At the front of a rubber-tracked unit, a free wheel turns the track round. Lateral positions are from its middle plane.

- The track rides on two rows of horns, whose tops lie 25 to 49 mm out. Cross bars lie 24 mm below the tops. The wheel also guides the track sideways.
- Axis 288 mm above the ground. The horn tops should pass under the wheel 110 to 120 mm above the ground.
- The frame's slot is 108 mm wide, from 115 mm radius outward.
- Bushes: 55 mm outside, 29 long, with 68 x 3 mm flanges; fixed thrust faces at ±44.3, 0.3 mm play.
- Face seals: 82.5 mm bore from ±44.5 outward; fixed housings begin at ±56.5.
- Oil for life round a 45 mm shaft.
- Load up to 100 kN, with stones and mud.
- 300 a year.

A tread diameter of 350 mm puts the horn tops 113 mm above the ground. Each tread runs from 21 to 50 mm out, which covers the horn tops and stays inside the frame's slot. The 382 mm flange between them reaches 16 mm down between the horns and leaves 8 mm above the cross bars.

Turned from solid, most of the steel would end as chips, and 300 a year suits sand moulds better than forging dies of this size. I cast it in 42CrMo4, which lets the treads be induction hardened against grit.

The casting has a hub 112 mm across at its ends, an 18 mm web and a rim at least 18 mm thick under the treads. Six 60 mm holes lighten the web and let mud through. They are drafted 3 degrees from both sides, and 6 mm fillets join web, hub and rim. Six 6.5 mm holes in the web take the clamps for machining.

The hub's middle opens to 80 mm as an oil chamber.

CAD program (OpenSCAD, mm):

```openscad
// Idler wheel.

$fn = 96;

IDLER_D = 350;
BUSH_D = 55;
BUSH_L = 29;
HUB_Y = 55;
BUSH_SEAT_Y = 41;
FLANGE_BORE = 70;
CHAMBER_D = 80;
CHAMBER_Y = BUSH_SEAT_Y - BUSH_L;      // it holds 80 cm3 of oil between the bushes
RECESS_D = 82.5;
RECESS_Y = 44.5;
FLANGE_FOOT_Y = 21;
FLANGE_TIP_Y = 18;
IDLER_FLANGE_D = 382;
IDLER_RIM_Y = 50;
IDLER_RIM_D = 314;
IDLER_HUB_D = 112;
IDLER_WEB_T = 18;
IDLER_HOLES = 6;
IDLER_HOLE_D = 60;
IDLER_HOLE_CIRCLE = 214;
IDLER_HOLE_PHASE = 25;
IDLER_LAND = 5;
CAST_FILLET = 6;
CAST_DRAFT = 3;
CLAMP_HOLE = 6.5;
IDLER_CLAMP_R = 135;
TREAD_FILLET = 1;
eps = 1;

function toward(p, q) = let (d = [q.x - p.x, q.y - p.y]) d / norm(d);

function chamfered(before, p, after) =
    [for (q = [before, after]) [p.x, p.y] + p[2] * toward(p, q)];

function filleted(before, p, after) =
    let (
        r = p[3],
        u = toward(p, before),
        v = toward(p, after),
        half = acos(u * v) / 2,
        centre = [p.x, p.y] + (u + v) / norm(u + v) * r / sin(half),
        first = [p.x, p.y] + u * r / tan(half) - centre,
        start = atan2(first.y, first.x),
        sweep = (u.x * v.y - u.y * v.x > 0 ? -1 : 1) * (180 - 2 * half),
        steps = ceil(abs(sweep) / 7.5)
    )
    [for (i = [0 : steps]) centre + r * [cos(start + sweep * i / steps), sin(start + sweep * i / steps)]];

// A closed outline; a third number at a corner is its chamfer, a fourth its fillet radius.
module outline(points) {
    n = len(points);
    polygon([
        for (i = [0 : n - 1])
            let (before = points[(i + n - 1) % n], p = points[i], after = points[(i + 1) % n])
            each len(p) == 2 ? [p]
               : len(p) == 3 ? chamfered(before, p, after)
               : filleted(before, p, after)
    ]);
}

// An outline that is the same at both ends, from the half above z = 0.
function both_ends(half) = concat(half, [
    for (i = [len(half) - 1 : -1 : 0])
        let (p = half[i])
        if (p.y != 0) [for (k = [0 : len(p) - 1]) k == 1 ? -p[k] : p[k]]
]);

HUB_BORE = [
    [CHAMBER_D / 2, CHAMBER_Y],
    [BUSH_D / 2, CHAMBER_Y],
    [BUSH_D / 2, BUSH_SEAT_Y, 1],
    [FLANGE_BORE / 2, BUSH_SEAT_Y],
    [FLANGE_BORE / 2, RECESS_Y],
    [RECESS_D / 2, RECESS_Y],
    [RECESS_D / 2, HUB_Y, 1]
];
IDLER_WEB = [
    [IDLER_HUB_D / 2, HUB_Y],
    [IDLER_HUB_D / 2 + 5, IDLER_WEB_T / 2, 0, CAST_FILLET],
    [IDLER_RIM_D / 2 - 5, IDLER_WEB_T / 2, 0, CAST_FILLET],
    [IDLER_RIM_D / 2, IDLER_RIM_Y]
];
IDLER_TREAD = [
    [IDLER_D / 2, IDLER_RIM_Y],
    [IDLER_D / 2, FLANGE_FOOT_Y, 0, TREAD_FILLET]
];
IDLER_FLANGE = [
    [IDLER_D / 2 + IDLER_LAND, FLANGE_FOOT_Y],
    [IDLER_FLANGE_D / 2 - 1, FLANGE_TIP_Y - 2, 0, 4],
    [IDLER_FLANGE_D / 2, 0]
];

// A cast hole in the web, drafted from both sides.
module idler_web_hole() {
    rotate_extrude()
        outline(both_ends([
            [0, IDLER_WEB_T],
            [IDLER_HOLE_D / 2 + IDLER_WEB_T * tan(CAST_DRAFT), IDLER_WEB_T],
            [IDLER_HOLE_D / 2, 0]
        ]));
}

module wheel() {
    difference() {
        rotate_extrude($fn = 240)
            outline(both_ends(concat(HUB_BORE, IDLER_WEB, IDLER_TREAD, IDLER_FLANGE)));

        for (k = [0 : IDLER_HOLES - 1]) {
            rotate(IDLER_HOLE_PHASE + 360 * k / IDLER_HOLES)
                translate([IDLER_HOLE_CIRCLE / 2, 0, 0])
                    idler_web_hole();

            rotate(IDLER_HOLE_PHASE + 360 * (k + 0.5) / IDLER_HOLES)
                translate([IDLER_CLAMP_R, 0, 0])
                    cylinder(d = CLAMP_HOLE, h = IDLER_WEB_T + 2 * eps, center = true);
        }
    }
}

wheel();
```
